- The arm carries a tool hose over a robot's elbow, gives way when the hose pulls, and swings back.
- Pivot: a 60 mm round head under the arm, turned by a spring with 40 N m through 90°. It has an M12 thread in its middle, and an 8 mm drive pin, 4 high, 20 mm out toward the hose.
- The hose holder's plate lies on top. The hose runs 498 mm out from the pivot, and 98 mm to the side away from the stop.
- At rest the arm's side leans on a rubber stop, whose face is 30 mm beside the pivot's centre line and 72 mm out.
- A snagged hose may pull with 500 N in any direction.
- Both ends must be closed against water.
- Bright colour, so that people see it move. 400 a year.

A straight lever with holes can be stock: box section 60 × 40 × 3 in S235, sawn to 600, drilled and powder coated.

The width follows from the pivot and the stop, since half of 60 puts the side on the rubber. The spring presses it there with 40 / 0.072 = 556 N. The worst load is 500 N up or down at the hose, which bends the arm with 249 N m at the pivot. With the 13.5 mm screw hole and the rounded corners taken off, the stress is 47 MPa. The hose's 98 mm offset adds a twist of 49 N m, or 4 MPa.

An M12 goes right through at the pivot, and two M8 at 483 and 513 hold the hose plate. All three need sleeves inside, or tightening would crush the 3 mm walls. An 8.2 mm hole in the bottom wall takes the drive pin, so the screw only clamps.

The arm runs on 60 behind the pivot and 27 past the last screw. That leaves room for push-in plugs.

The model, in build123d:

```python
"""Swing arm. It turns about z; the hose lies toward +y and the stop toward +x. Its underside, on the pivot's head, is at z = 46."""

import math
from typing import NamedTuple
from build123d import *

STOCK = 3
PITCH = {3: 0.5, 4: 0.7, 5: 0.8, 6: 1, 8: 1.25, 10: 1.5, 12: 1.75, 16: 2, 20: 2.5, 24: 3}
CLEARANCE = {3: 3.4, 4: 4.5, 5: 5.5, 6: 6.6, 8: 9, 10: 11, 12: 13.5, 16: 17.5, 24: 25}
COUNTERBORE = {4: 8, 6: 11, 8: 15, 10: 18, 12: 20, 16: 26}
DRILL_POINT = 140
GUARD_T = 6
PIVOT_PIN = (8, 20)
SWING_SECTION = (60, 40, 3)
SWING_LOW = 46
SWING_Y = (-60, 540)
CLAMP_AT = (-98, 498)


def spot(axis, level, at=(0, 0)):
    return Vector({"x": (level, at[0], at[1]), "y": (at[0], level, at[1]), "z": (at[0], at[1], level)}[axis[-1]])


def on(way, level, spots=((0, 0),)):
    """A plane at each spot of a face that looks along way ("+x", "-y", ...)."""
    normal = spot(way, -1 if way[0] == "-" else 1)
    return [Plane(spot(way, level, at), x_dir=(0, 1, 0) if way[-1] == "x" else (1, 0, 0), z_dir=normal) for at in spots]


def across(axis, level):
    return {"x": Plane.YZ.offset(level), "y": Plane.XZ.offset(-level), "z": Plane.XY.offset(level)}[axis]


def linked(arcs):
    """The face within arcs (start, middle, end), joined by straight lines. Without a middle it is a chamfer."""
    edges = []
    for (a, m, b), following in zip(arcs, arcs[1:] + arcs[:1]):
        if (a - b).length > 1e-3:
            edges.append(Edge.make_line(a, b) if m is None else Edge.make_three_point_arc(a, m, b))
        if (b - following[0]).length > 1e-3:
            edges.append(Edge.make_line(b, following[0]))
    return Face(Wire(edges))


def outline(points):
    """A polygon of corners (u, v) or (u, v, radius); a negative radius is a chamfer."""
    arcs = []
    for before, here, after in zip(points[-1:] + points[:-1], points, points[1:] + points[:1]):
        p, radius = Vector(*here[:2]), here[2] if len(here) > 2 else 0
        a, b = (Vector(*before[:2]) - p).normalized(), (Vector(*after[:2]) - p).normalized()
        half = math.radians(a.get_angle(b)) / 2
        arcs.append((p + a * radius / math.tan(half), p + (a + b).normalized() * radius * (1 / math.sin(half) - 1), p + b * radius / math.tan(half)) if radius > 0 else (p - a * radius, None, p - b * radius))
    return linked(arcs)


def turned(axis, profile, at=(0, 0)):
    """A profile of (radius, level) corners revolved about an axis."""
    return Solid.revolve(Plane.XZ * outline(profile), 360, Axis.Z).transform_shape(on("+" + axis, 0, [at])[0].reverse_transform)


def placed(shape, where):
    """A copy of a solid built at another place, for use within a piece."""
    return shape.transform_shape(Plane(where).reverse_transform if isinstance(where, Location) else where.reverse_transform)


class Holes(NamedTuple):
    """Holes from their mouths inward. kind: drill, flat (flat-bottomed), ream, bore or tap; a blind tapped hole is drilled three pitches deeper."""
    mouths: list
    d: float
    depth: float
    kind: str = "drill"
    through: bool = False
    pitch: float = 0
    name: str = "holes"

    @property
    def lead(self):
        return self.pitch or PITCH[self.d]

    @property
    def drill(self):
        if self.kind in ("tap", "ream"):
            return round((self.d - (self.lead if self.kind == "tap" else 0.15)) * 20) / 20
        return self.d - 0.5 * (self.kind == "bore")

    @property
    def drill_depth(self):
        return self.depth + (0 if self.through else 3 * self.lead if self.kind == "tap" else 2 * (self.kind == "ream"))

    def solids(self):
        r, core = self.d / 2, self.drill / 2
        point = 0 if self.through or self.kind in ("flat", "bore") else core / math.tan(math.radians(DRILL_POINT / 2))
        wall = [(r, -self.depth), (core, -self.depth), (core, -self.drill_depth)] if self.kind == "tap" and not self.through else [(r, -self.drill_depth)]
        hole = turned("z", [(0, STOCK), (r, STOCK), *wall, (0, -self.drill_depth - point)])
        return [placed(hole, mouth) for mouth in self.mouths]


class Screws(NamedTuple):
    """Socket cap screws. Their mouths lie where the thread begins, and look toward the heads, which bear `grip` above."""
    mouths: list
    d: int
    length: int
    grip: float

    def at(self, where):
        return self._replace(mouths=[Plane(where * mouth.location) for mouth in self.mouths])

    def tapped(self, name, through=0):
        return Holes(self.mouths, self.d, through or math.ceil(self.length - self.grip + 2 * PITCH[self.d]), "tap", bool(through), name=name)

    def tapped_from_behind(self, name, wall):
        return Holes([-mouth.offset(-wall) for mouth in self.mouths], self.d, wall + STOCK, "tap", True, name=name)

    def clear(self, name="screw holes", sunk=0):
        holes = [Holes([mouth.offset(self.grip) for mouth in self.mouths], CLEARANCE[self.d], self.grip + STOCK, through=True, name=name)]
        return [Holes([mouth.offset(self.grip + sunk) for mouth in self.mouths], COUNTERBORE[self.d], sunk, "flat", name="counterbores")] * bool(sunk) + holes

    def places(self, link):
        return [link * mouth.offset(self.grip).location for mouth in self.mouths]

    def threads(self):
        depth = self.tapped("").depth
        return [dict(male=False, d=self.d, pitch=PITCH[self.d], to=tuple(m.offset(-depth).origin), **{"from": tuple(m.origin)}) for m in self.mouths]


def machine(features):
    """Takes the features off the piece that is being built."""
    add([solid for feature in features for solid in feature.solids()], mode=Mode.SUBTRACT)


SWING_SCREWS = Screws(on("+z", SWING_LOW), 12, 60, SWING_SECTION[1])
CLAMP_PLATE_SCREWS = Screws(on("+z", SWING_LOW, [(0, CLAMP_AT[1] + side * 15) for side in (-1, 1)]), 8, 55, SWING_SECTION[1] + GUARD_T)
SWING_ARM_CUTS = [*SWING_SCREWS.clear(), *CLAMP_PLATE_SCREWS._replace(grip=SWING_SECTION[1]).clear("plate screws"), Holes(on("-z", SWING_LOW, [(0, PIVOT_PIN[1])]), PIVOT_PIN[0] + 0.2, SWING_SECTION[2] + 2, through=True, name="drive pin")]

wide, high, wall = SWING_SECTION
with BuildPart() as arm:
    with BuildSketch(across("y", SWING_Y[1])):
        with Locations((0, SWING_LOW + high / 2)):
            RectangleRounded(wide, high, 2 * wall)
            RectangleRounded(wide - 2 * wall, high - 2 * wall, wall, mode=Mode.SUBTRACT)
    extrude(amount=SWING_Y[1] - SWING_Y[0])
    machine(SWING_ARM_CUTS)

result = arm.part
```
